This is the body of a vacuum gripper that lifts cartons of 300 x 400 to 330 x 450 mm, up to 12 kg, from above. It carries bellows cups 40 mm across, whose G1/8 nipples screw in 6 mm deep and have valves that close when a cup draws free air, and spreads the vacuum, up to 0.8 bar, to all of them. An adapter plate, 140 x 130 mm, holds it from above with four M6 screws, 124 mm apart along it and 92 mm across. The plate's middle lies 22 mm from the body's, away from the ejector. The ejector, 116 x 60 mm, also sits on top; it has a 16 mm port and an M4 screw 42 mm to each side of it. Gasketed covers, 11 mm thick in all, close the ends with M4 screws. The whole gripper must stay within the largest carton's outline. Low mass matters, since it counts against the arm's payload. 300 a year.

One long air chamber with slots along it is the same section from end to end, so I extrude it in 6063-T6 and saw it to 426 mm. With both covers it is just under 448 mm long.

The profile is 130 x 52 mm. Plain walls are 5 mm, and the floor is 7 mm so that the nipples' threads get their full 6 mm. It takes 23 cups in staggered rows of 8, 7 and 8, at 54 mm pitch. A 300 x 400 mm carton covers 19 of them, and the valves close the other four. At a poor 0.2 bar they hold 19 x 1,257 mm² x 0.02 N/mm² = 478 N against 118 N.

Two T-slots, 92 mm apart, take the adapter's nuts. Under the ejector a rib makes the top 14 mm thick, so its M4 threads end blind and do not leak. The corners are thick enough for the covers' screws. Each side has a shallow groove. At one end of one side a recess is milled over it, 3 mm deep. The 2 mm of wall left there bears the vacuum easily, but is a narrow seat for the cover's gasket. Nothing on the gripper uses this recess, so it should be left out: the groove alone leaves a seat of 3.5 mm, and a milling cut is saved.

The part in CadQuery (millimetres):

```python
"""Gripper body."""

import cadquery as cq

PITCH = {2.5: 0.45, 3: 0.5, 4: 0.7, 5: 0.8, 6: 1, 8: 1.25, 10: 1.5, 12: 1.75, 16: 2}
G18 = 9.73  # ISO 228 G1/8
GRIPPER_LENGTH = 426
GRIPPER_WIDTH = 130
GRIPPER_HEIGHT = 52
GRIPPER_WALL = 5
GRIPPER_FLOOR = 7
GRIPPER_RIB = 14
SLOT_Y = 46
SLOT_LIP = 2.5
SLOT_DEPTH = 10
COVER_SCREWS = [(side * 58, z) for side in (-1, 1) for z in (-16, -44)]
SIDE_GROOVE_Z = -28
GROOVE_MOUTH = (28, 8, 3)
CUP_PITCH = 54
CUP_ROW = 44
CUPS = [((k - (n - 1) / 2) * CUP_PITCH, y) for n, y in ((8, -CUP_ROW), (7, 0), (8, CUP_ROW)) for k in range(n)]
EJECTOR_X = 112
EJECTOR_SCREW_X = 42
EJECTOR_PORT = 16


def tapped(body, plane, points, m, depth, way):
    """Blind tapped holes: the major diameter as deep as the thread, then the tapping drill. way is 1 along the plane's normal, -1 against it."""
    for d, deep in ((m, depth), (m - PITCH[m], depth + 2 * PITCH[m])):
        body = body.copyWorkplane(plane).pushPoints(points).circle(d / 2).cutBlind(way * deep)
    return body


def both_sides(side):
    return [*side, *[(-y, z) for y, z in side[::-1]]]


def gripper_profile():
    """The vacuum profile, its top at 0: one chamber with a rib for the ejector's screws, two T-slots, and a groove along each side."""
    half, inner, floor = GRIPPER_WIDTH / 2, GRIPPER_WIDTH / 2 - GRIPPER_WALL, GRIPPER_FLOOR - GRIPPER_HEIGHT
    outside = [(SLOT_Y - 3.3, 0), (SLOT_Y - 3.3, -SLOT_LIP), (SLOT_Y - 5.5, -SLOT_LIP), (SLOT_Y - 5.5, -SLOT_DEPTH), (SLOT_Y + 5.5, -SLOT_DEPTH), (SLOT_Y + 5.5, -SLOT_LIP),
               (SLOT_Y + 3.3, -SLOT_LIP), (SLOT_Y + 3.3, 0), (half - 3, 0), (half, -3),
               *[(half - depth, SIDE_GROOVE_Z + z) for depth, z in ((0, 2), (1.5, 1), (1.5, -1), (0, -2))], (half, 3 - GRIPPER_HEIGHT), (half - 3, -GRIPPER_HEIGHT)]
    chamber = [(5, -GRIPPER_RIB), (6, -GRIPPER_WALL), (SLOT_Y - 10, -GRIPPER_WALL), (SLOT_Y - 9, -GRIPPER_RIB), (inner - 8, -GRIPPER_RIB),
               (inner - 7, -20), (inner, -23), (inner, -37), (inner - 7, -40), (inner - 8, floor)]
    return both_sides(outside), both_sides(chamber)


EJECTOR_SCREWS = [(EJECTOR_X + side * EJECTOR_SCREW_X, 0) for side in (-1, 1)]

outside, chamber = gripper_profile()
body = (
    cq.Workplane("YZ", origin=(-GRIPPER_LENGTH / 2, 0, 0))
    .polyline(outside).close()
    .polyline(chamber).close()
    .extrude(GRIPPER_LENGTH)
)

groove_mouth = (
    cq.Workplane("XZ", origin=(-GRIPPER_LENGTH / 2, -GRIPPER_WIDTH / 2, SIDE_GROOVE_Z))
    .slot2D(2 * GROOVE_MOUTH[0], GROOVE_MOUTH[1])
    .extrude(-GROOVE_MOUTH[2])
)
body = body.cut(groove_mouth)

top = cq.Workplane("XY")
bottom = cq.Workplane("XY", origin=(0, 0, -GRIPPER_HEIGHT))
body = body.copyWorkplane(bottom).pushPoints(CUPS).circle(G18 / 2).cutBlind(GRIPPER_FLOOR + 1)
body = body.copyWorkplane(top).pushPoints([(EJECTOR_X, 0)]).circle(EJECTOR_PORT / 2).cutBlind(-(GRIPPER_RIB + 1))
body = tapped(body, top, EJECTOR_SCREWS, 4, 8, -1)
for side in (-1, 1):
    end = cq.Workplane("YZ", origin=(side * GRIPPER_LENGTH / 2, 0, 0))
    body = tapped(body, end, COVER_SCREWS, 4, 11, -side)

result = body
```
